- Cover for the opening through which a technician changes a robot's encoder battery. It carries no sockets.
- Datum: the middle of the opening, which is 102 mm wide and 132 mm high.
- Around it lies a milled seat, 131 × 163 mm with 5.5 mm corners.
- A 2 mm O-ring lies in a groove in the seat. The groove's outer edge measures 112 × 143 mm.
- Six M4 threads: 59.5 mm to either side, at heights of -75, 0 and 75 mm.
- The cover must be earthed through its seat.
- IP65 against hosing; no other load.
- One per robot, 200 a year.

This is a flat lid on a finished seat, so a laser-cut sheet does the whole job. 5052 aluminium resists the wash water and conducts; the outside is painted, and the back touches bare metal for earthing.

- The outline is 130 × 162 mm with 5 mm corners, which leaves 0.5 mm all round in the seat.
- Six 4.5 mm holes match the threads. Their edges stay 1.25 mm outside the O-ring's groove, so water at a screw is still outside the seal.
- The sheet is 4 mm thick because it alone keeps the O-ring squeezed between screws. They stand 75 mm apart at the sides but 119 mm apart at top and bottom. Those two edges are the ones to watch in the spray test.
- The groove is in the seat, so the panel needs no milling.

CAD program (FreeCAD, mm):

```python
"""Battery panel."""

import FreeCAD as App
import Part
from FreeCAD import Vector

CLEAR = {3: 3.4, 4: 4.5, 5: 5.5, 6: 6.6}
PANEL_W, PANEL_H, PANEL_T, PANEL_CORNER = 130, 162, 4, 5
PANEL_SCREWS = [(x, y) for x in (-59.5, 59.5) for y in (-75, 0, 75)]
thickness = PANEL_T

panel = Part.makeBox(PANEL_W, PANEL_H, thickness, Vector(-PANEL_W / 2, -PANEL_H / 2, 0))
corners = [
    e for e in panel.Edges
    if abs(e.Vertexes[0].Z - e.Vertexes[-1].Z) > thickness / 2
]
panel = panel.makeFillet(PANEL_CORNER, corners)

holes = [
    Part.makeCylinder(CLEAR[4] / 2, thickness + 2, Vector(x, y, -1))
    for x, y in PANEL_SCREWS
]

result = panel.cut(holes)
Part.show(result)
```
